The handle is the grip and outer shell of a hand pipette. Heights are above the tip's point, positions from the plunger's axis.

- The works enter from above. Their widest flange is 24.8 mm across at 181 to 183 mm, centred 0.9 mm behind the axis.
- They stand on two bosses at 142 mm, 8.8 mm to each side, held by 1.8 mm screws from below.
- A 13.2 mm spigot passes down the axis, and two 2 mm rods 8.5 mm aside and 5.2 mm forward.
- A steel ring, bore 24.2 mm with a 24.7 mm groove, fits round the foot from 139.5 to 142 mm.
- In front lies a strip 13.9 mm wide, flaring to 16.5 mm above 227 mm. Behind, a 9 x 15 mm cover is centred at 152.5 mm.
- A cap lies in the top on an arched seat, which climbs from 238.3 mm at the front to 242.3 mm at 17 mm behind the axis, then bends down with the hook.
- It hangs on the forefinger, which takes the thumb's push of up to 50 N.
- Steam at 121 °C; 60,000 a year.

The shell must be stiff, survive steam and come out of one mould, so it is injection moulded in PP-GF30. The bore widens all the way up, which lets one long core form it and lets the works drop in. Side halves form the hook and six grip grooves, 0.4 mm deep; slides form the front and rear openings.

The side walls grow from about 1.6 mm at the foot to 2.5 mm at mid-grip. A heel in the rear corner leads the melt from the floor into the back wall. The hook reaches about 35 mm behind the axis and is cored under the cap to avoid a thick lump. Its strength at 50 N is to be tested.

The 2.5 mm floor has 2 mm screw holes, a 13.5 mm hole for the spigot and 2.2 mm holes for the rods. The ring's seat is oval, 24.3 by 23.5 mm, so that the ring can bend over the bead without stretching.

The model, in CadQuery:

```python
"""Handle."""

import cadquery as cq
import math

PLAY, GRIP = 0.1, 0.08  # running and press fits in the mouldings
FOOT_Z, FLOOR_Z, SEAT_Z, TOP_Z = 142, 139.5, 240.3, 242
FRONT_R, FRONT_LEAN, PANEL_WALL = 13, 0.01, 1.6
HANDLE_ROWS = [  # level, half width, back (along the hook, before it bends down)
    (FOOT_Z, 13, 13), (152, 13.4, 13.8), (163, 13.9, 14.5), (174, 14.5, 15.1), (185, 15, 15.4), (196, 15.3, 15.6),
    (206, 15.4, 15.7), (214, 15.2, 15.7), (220, 14.9, 15.7), (225, 14.8, 15.8), (228.5, 14.8, 16.2), (231.5, 15, 17.6),
    (233.7, 15.3, 20.6), (235.2, 15.7, 25), (236.3, 16.1, 30), (237.3, 16.6, 35.5), (238.3, 17.3, 40.5),
    (239.4, 18.2, 44), (240.5, 18.7, 45)]
RIM_ROWS = [  # level, front, half width, back: over the rim and inward
    (241.2, 13.7, 18.4, 44.6), (241.5, 13, 17.6, 43.6), (241.6, 12.2, 16.6, 42), (241.7, 11.5, 15.6, 39.5), (241.9, 11, 14.6, 36.5),
    (242.3, 10.5, 13.6, 33), (243, 10, 12.6, 29), (244, 9.5, 11.6, 25), (245.5, 9, 10.6, 21), (247.5, 8.5, 9.6, 16.5)]
HOOK_Y, HOOK_Z, HOOK_R, HOOK_RISE, BROW_DROP = 17, 223.5, 18, 2, 2  # the top climbs from the brow to the hook
BORE_ROWS = [  # level, half width, back, where it is widest
    (FOOT_Z, 11.45, 11.45, 0), (173, 12.6, 13.5, 0.8), (229, 13.15, 14.05, 0.8), (234.5, 13.4, 16, 0.8), (239, 14.2, 22, 0.8),
    (246, 14.6, 28, 0.8)]
GROOVE_Z, GROOVE_PITCH, GROOVES, GROOVE_H, GROOVE_DEEP = 176.5, 11, 6, 3.2, 0.4
GROOVE_RAMP = [(11, 5), (20, -15)]
STRIP_W = 14
STRIP_TOP_W = 16.6
STRIP_FLARE_Z = 227
RAIL_Y = -7.2
COVER_W, COVER_H, COVER_Z = 9, 15, 152.5
RING_D, RING_WALL = 25.4, 0.6
RING_GROOVE = (24.7, 0.7, 1.1)  # diameter, depth from the end and width; takes a bead on the handle
RING_OVAL = 0.3  # the seat is oval, so that the ring bends over the bead without stretching
HEEL_R, HEEL_H, HOOK_CORE = 9.9, 2.5, 1.8  # a fillet joins floor and back, and the hook is cored under the cap
CAP_EDGE = [(STRIP_TOP_W / 2, -9.4), (13.4, -5.4), (16.5, 4), (15.6, 15), (13.2, 25), (10.6, 30.5)]
SPIGOT_D = 13
BOSS_X = 8.8
CLEAR_D = 2
PUSH_X = 8.5
PUSH_Y = -5.2
PUSH_D = 2
BROW_Z = SEAT_Z - BROW_DROP


def front_r(z):
    return FRONT_R + FRONT_LEAN * (z - FOOT_Z)


def arched(x, y, z):
    """Arches the handle's top: it drops toward the brow, and what reaches behind HOOK_Y bends down into the finger hook."""
    r, bend = z - HOOK_Z, max(0, y - HOOK_Y) / HOOK_R
    rise = HOOK_RISE - (HOOK_RISE + BROW_DROP) * (max(0, HOOK_Y - y) / (HOOK_Y + front_r(TOP_Z))) ** 2
    share = max(0, min(1, r / 12, (RIM_ROWS[-1][0] - z) / 5))
    return x, min(y, HOOK_Y) + r * math.sin(bend), HOOK_Z + r * math.cos(bend) + share * rise


def handle_section(z, front, half, back):
    """An egg-shaped section."""
    points = []
    for t in (2 * math.pi * k / 28 for k in range(28)):
        x = math.sin(t) * (front + (half - front) * (math.sin(t) ** 2 if math.cos(t) > 0 else 1))
        y = -front * math.cos(t) + (back - front) * math.sin(t / 2) ** 5
        points.append(cq.Vector(*arched(x, y, z)))
    return cq.Wire.assembleEdges([cq.Edge.makeSpline(points, periodic=True, parameters=list(range(29)))])


def handle_body(inset=0):
    rows = [(z, front_r(z), half, back) for z, half, back in HANDLE_ROWS] + RIM_ROWS
    sections = [handle_section(z, *(size - inset for size in sizes)) for z, *sizes in rows]
    return cq.Workplane(obj=cq.Solid.makeLoft(sections))


def handle_room():
    """The bore widens all the way up, and its rear half flares into the hook's root."""
    sections = []
    for z, half, back, centre in BORE_ROWS:
        front = front_r(z) - PANEL_WALL + PLAY / 2
        middle, up, across = cq.Vector(0, centre, z), cq.Vector(0, 0, 1), cq.Vector(1, 0, 0)
        sections.append(cq.Wire.assembleEdges([
            cq.Edge.makeEllipse(half, back - centre, middle, up, across, 0, 180),
            cq.Edge.makeEllipse(half, front + centre, middle, up, across, 180, 360),
        ]))
    return cq.Workplane(obj=cq.Solid.makeLoft(sections, True))


def strip():
    """The opening down the handle's front."""
    low, high = STRIP_W / 2, STRIP_TOP_W / 2
    return (
        cq.Workplane("XZ", origin=(0, RAIL_Y, 0))
        .moveTo(0, FOOT_Z)
        .lineTo(low, FOOT_Z)
        .lineTo(low, STRIP_FLARE_Z)
        .tangentArcPoint((high, BROW_Z), relative=False)
        .lineTo(high, TOP_Z + 1)
        .lineTo(0, TOP_Z + 1)
        .mirrorY()
        .extrude(25)
    )


def over_hook(z):
    """All that lies above a level which bends down with the hook."""
    arch = [arched(0, y, z)[1:] for y in range(-19, 42, 6)]
    return (
        cq.Workplane("YZ")
        .spline(arch)
        .lineTo(50, arch[-1][1])
        .lineTo(50, 260)
        .lineTo(arch[0][0], 260)
        .close()
        .extrude(30, both=True)
    )


def cap_prism():
    return (
        cq.Workplane("XY", origin=(0, 0, HOOK_Z + 2))
        .moveTo(0, -16)
        .lineTo(CAP_EDGE[0][0], -16)
        .lineTo(*CAP_EDGE[0])
        .spline(CAP_EDGE[1:], includeCurrent=True)
        .lineTo(0, CAP_EDGE[-1][1])
        .mirrorY()
        .extrude(30)
    )


def hook_core():
    return (
        cq.Workplane("XY", origin=(0, 20.5, HOOK_Z + 2))
        .ellipse(8.5, 8)
        .extrude(30)
        .intersect(over_hook(SEAT_Z - HOOK_CORE))
    )


def make_grooves():
    # they run out on ramps toward the front
    outline = (
        GROOVE_RAMP
        + [(20, HOOK_Y + 5), (-20, HOOK_Y + 5)]
        + [(-x, y) for x, y in reversed(GROOVE_RAMP)]
    )
    grooves = cq.Workplane("XY")
    for k in range(GROOVES):
        grooves = grooves.union(
            cq.Workplane("XY", origin=(0, 0, GROOVE_Z + k * GROOVE_PITCH))
            .polyline(outline)
            .close()
            .extrude(GROOVE_H / 2, both=True)
        )
    return grooves.cut(handle_body(GROOVE_DEEP))


def make_handle():
    seat_r, bead_r, bead_z = (RING_D + GRIP) / 2 - RING_WALL, RING_GROOVE[0] / 2, FLOOR_Z + RING_GROOVE[1] + PLAY
    heel = (
        cq.Workplane("XZ")
        .polyline([(HEEL_R, FOOT_Z), (11.7, FOOT_Z), (11.7, FOOT_Z + HEEL_H)])
        .close()
        .revolve(360, (0, 0, 0), (0, 1, 0))
        .intersect(
            cq.Workplane("XY", origin=(0, (2.6 + 15) / 2, FOOT_Z))
            .box(30, 15 - 2.6, HEEL_H, centered=(True, True, False))
        )
    )
    cover = (
        cq.Workplane("XY", origin=(0, 14, COVER_Z))
        .box(COVER_W, 12, COVER_H)
        .edges("|Y")
        .fillet(1.2)
    )
    handle = (
        handle_body()
        .cut(make_grooves())
        .cut(cap_prism().intersect(over_hook(SEAT_Z)))
        .cut(handle_room())
        .cut(hook_core())
        .cut(strip())
        .cut(cover)
    )

    # floor, with the ring's seat and bead
    floor = (
        cq.Workplane("XY", origin=(0, 0, FLOOR_Z))
        .ellipse(seat_r, seat_r - RING_OVAL - PLAY)
        .extrude(FOOT_Z - FLOOR_Z)
    )
    bead_y = seat_r - RING_OVAL - PLAY / 2
    bead = (
        cq.Workplane("XY", origin=(0, 0, bead_z))
        .ellipse(seat_r + 0.02, bead_y)
        .workplane(offset=0.4)
        .ellipse(bead_r, bead_y)
        .workplane(offset=0.5)
        .ellipse(bead_r, bead_y)
        .loft(ruled=True)
    )
    holes = (
        cq.Workplane("XY", origin=(0, 0, FLOOR_Z))
        .circle(SPIGOT_D / 2 + 0.25)
        .pushPoints([(BOSS_X, 0), (-BOSS_X, 0)])
        .circle(CLEAR_D / 2)
        .pushPoints([(PUSH_X, PUSH_Y), (-PUSH_X, PUSH_Y)])
        .circle(PUSH_D / 2 + PLAY)
        .extrude(FOOT_Z - FLOOR_Z)
    )
    return handle.union(floor).union(bead).union(heel).cut(holes)


result = make_handle()
```
